Background: four leads connect the speed sensor's board in a window motor with the door's plug. They are embedded in the plastic brush holder while it is moulded. Distances are from the shaft's axis, heights from the holder's underside.

- Plug end: a pin 0.63 mm square at 39, tip at height 13.5, free above 6, with a lead-in on all four sides.
- Board end: a 1.3 mm hole at 14.8. The board lies between heights -2 and -3, and the lead must stand out by 1 mm for soldering.
- The holder's underside is at 0 out to 33, then slopes up to 3 at 42.
- Power terminals pass above: lower edge at height 3.1 out to 32.5, rising to 4.3 at 34.8. Keep 1 mm away.
- Leads lie side by side at 2.54 mm pitch and must not bend in the melt. Signal currents only.
- 4,000,000 a year.

The pin's 0.63 mm sets the sheet's thickness, so the whole lead is blanked flat from brass and tinned for contact and solder.

Current is no matter here; stiffness is. Inside the moulding the lead is 0.95 mm wide, half as much again as the pin, so that the melt does not push it aside. It narrows to the pin at height 5, still inside the plastic.

From the board it rises to 1.3, runs outward at that height, and from 32 climbs to 3.5 under the pin. The climb follows the holder's sloping underside and stays 1.1 mm from the power terminals.

The leg is 0.95 x 0.63 mm, or 1.14 across its corners, so it enters the 1.3 mm hole. It ends at -4.1, which leaves 1.1 mm for the solder. The pin's last 0.6 mm tapers by 0.15 a side: two sides are blanked, the other two coined.

The model, in OpenSCAD:

```openscad
// Signal terminal, lying flat: heights run along y from the holder's underside, and the plug end is towards -x from the shaft's axis.

$fn = 96;

BAND_H = 6;
FLOOR = 3;
ARM_FROM = -32;
PIN_X = -39;
PIN_T = 0.63;
PIN_TOP = 13.5;
PIN_POINT = 0.15;
RUN_W = 0.95;
PIN_RUN = 1.3;
LEG_X = -14.8;
LEG_END = -4.1;
eps = 0.01;

function unit(v) = v / norm(v);

// The arc that rounds one corner, as points from the line before to the line after.
function fillet_corner(before, corner, after, radius) =
    let (
        back = unit(before - corner),
        on = unit(after - corner),
        angle = acos(back * on),
        start = corner + back * radius / tan(angle / 2),
        centre = corner + unit(back + on) * radius / sin(angle / 2),
        from = atan2(start.y - centre.y, start.x - centre.x),
        sweep = (cross(back, on) < 0 ? 1 : -1) * (180 - angle),
        steps = ceil(abs(sweep) * $fn / 360)
    )
    [for (k = [0 : steps])
        let (a = from + sweep * k / steps)
        centre + radius * [cos(a), sin(a)]];

// An open line through the points, with its inner corners rounded.
function fillet_polyline(points, radius) =
    let (last = len(points) - 1)
    [
        points[0],
        for (i = [1 : last - 1])
            each fillet_corner(points[i - 1], points[i], points[i + 1], radius),
        points[last]
    ];

// A band of constant width along a line, with round ends.
module stroke(line, width) {
    for (i = [0 : len(line) - 2])
        hull() {
            translate(line[i]) circle(d = width);
            translate(line[i + 1]) circle(d = width);
        }
}

// A stiff run inside the moulding, which narrows to the pin.
module signal_terminal() {
    half = PIN_T / 2;
    root = BAND_H - 1;
    side = [[half, root], [half, PIN_TOP - 4 * PIN_POINT], [half - PIN_POINT, PIN_TOP]];

    linear_extrude(PIN_T) {
        stroke(
            fillet_polyline(
                [
                    [PIN_X, root],
                    [PIN_X, FLOOR + 0.5],
                    [ARM_FROM, PIN_RUN],
                    [LEG_X, PIN_RUN],
                    [LEG_X, LEG_END + RUN_W / 2]
                ],
                radius = 0.8
            ),
            RUN_W
        );
        polygon([
            for (p = side) [PIN_X + p.x, p.y],
            for (i = [len(side) - 1 : -1 : 0]) [PIN_X - side[i].x, side[i].y]
        ]);
    }
}

difference() {
    signal_terminal();

    // the coined lead-in
    for (f = [[0, 1], [PIN_T, -1]]) {
        face = f[0];
        way = f[1];
        translate([PIN_X - 1, 0, 0])
            rotate([90, 0, 90])
                linear_extrude(2)
                    polygon([
                        [PIN_TOP - 4 * (PIN_POINT + eps), face - way * eps],
                        [PIN_TOP + 4 * eps, face - way * eps],
                        [PIN_TOP + 4 * eps, face + way * (PIN_POINT + eps)]
                    ]);
    }
}
```
